This lid closes the outboard side of a drone's slide-in battery. Each aircraft carries two batteries, so 80 a year.

Datum: the centre of the case's open rim. The case is 358 mm long and 82.5 mm high, with 8 mm corners and 1.5 mm walls. It has twelve pilot holes for 2.2 mm tapping screws: 42, 102 and 155 mm either way along, 38 mm up and down.

The cells form a block 345 mm long and 67.5 mm high, its middle 3.8 mm aft of the datum. They end 6.1 mm outside the rim and carry a soft foam pad 2 mm thick, 320 x 50 mm. The lid should squeeze it by about half a millimetre so that the cells can't rattle.

Two latch straps, 13 mm wide, cross the outside at 76 mm either way along, with their backs 10 mm from the rim. At the same two places a rubber dome, 8 mm across, presses on the top edge with 40 N, centred 6.5 mm from the rim. The battery slides out under those domes many times a week.

The lid is a shallow tray, 9 mm deep with 1.5 mm walls. Its inside lies 7.5 mm from the rim, so foam ending at 8.1 mm is squeezed by 0.6 mm as long as the sheet stays flat.

A flat sheet of nylon this long and only 1.5 mm thick would drum and bow. Ribs outside could be no more than 1 mm high under the latch straps, and would make it only a fifth stiffer across. Soft foam squeezed by 0.6 mm pushes with some 15 kPa, 240 N over the whole pad, and would bow the ribbed sheet until less than 0.2 mm of squeeze is left in the middle. So I add a full panel outside, 1 mm thick. It makes the sheet 2.5 mm thick and over four times as stiff as the plain one, for some 25 g more than ribs, and brings the lid to the straps' 10 mm.

Over a pad 50 mm wide even this sheet keeps only about a quarter of a millimetre of squeeze in the middle, and misses the half. I therefore ask the battery's designer to lay the foam as two strips, 320 x 12 mm, along the long edges of the cells. Each strip pushes with 15 kPa x 12 mm = 0.18 N per millimetre of its length, 12 mm inside the lid's wall. In nylon of 1700 MPa the sheet gives there by 0.03 mm if its edges are held fast, and by 0.31 mm if they tilt freely. Walls and screw bosses hold them about three quarters fast, which makes 0.1 mm: 0.6 - 0.1 leaves the half millimetre.

At each screw the wall thickens to a boss, cut back outside to a 3 mm floor. The heads sit in these scallops, out of the way of hands and latches. The scallops stay clear of the domes, which press close to the edge of the outer sheet, where the wall is stiffest. The outer edge is rounded by 1.5 mm.

PA12 powder printing builds sheet and bosses in one piece; the lid is printed standing on its end, then painted.

CAD program (CadQuery, mm):

```python
"""Battery lid. The centre of the case's rim lies at Z = 62; X runs along the case, Z points outboard."""

import math
import cadquery as cq

SIDES = (1, -1)
TAPPING_CLEAR = 2.5
PACK_L, PACK_H, PACK_W, PACK_WALL, PACK_SPLIT = 358, 82.5, 71, 1.5, 62
PACK_SCREWS = [(s * x, t * 38) for x in (42, 102, 155) for s in SIDES for t in SIDES]


def rounded_block(length, height, r, z0, z1, at=((0, 0),)):
    """A block with rounded upright edges, from z0 to z1, at each of the points."""
    return (
        cq.Workplane("XY", origin=(0, 0, z0))
        .pushPoints(at)
        .rect(length, height)
        .extrude(z1 - z0)
        .edges("|Z")
        .fillet(r)
    )


def pack_shell(z0, z1, room):
    """The walls of the lid, with a boss for each screw."""
    outside = rounded_block(PACK_L, PACK_H, 8, z0, z1).faces(">Z").edges().fillet(1.5)
    inside = rounded_block(PACK_L - 2 * PACK_WALL, PACK_H - 2 * PACK_WALL, 8 - PACK_WALL, *room)
    bosses = rounded_block(24, 7.6, 3, *room, at=PACK_SCREWS)
    return outside.cut(inside.cut(bosses))


def make_battery_lid():
    lid = pack_shell(PACK_SPLIT, PACK_W, (PACK_SPLIT, PACK_W - PACK_WALL))

    # makes the sheet 2.5 thick, against the foam's push
    lid = lid.union(rounded_block(PACK_L - 4, PACK_H - 4, 6, PACK_W, PACK_W + 1))

    scallops = cq.Workplane("XY", origin=(0, 0, PACK_SPLIT + 3))
    for x, y in PACK_SCREWS:
        s = math.copysign(1, y)
        scallops = scallops.polyline(
            [(x - 3.5, y - s * 2.8), (x + 3.5, y - s * 2.8), (x + 11, y + s * 4), (x - 11, y + s * 4)]
        ).close()
    lid = lid.cut(scallops.extrude(PACK_W))

    holes = (
        cq.Workplane("XY", origin=(0, 0, PACK_SPLIT))
        .pushPoints(PACK_SCREWS)
        .circle(TAPPING_CLEAR / 2)
        .extrude(3)
    )
    return lid.cut(holes)


result = make_battery_lid()
```
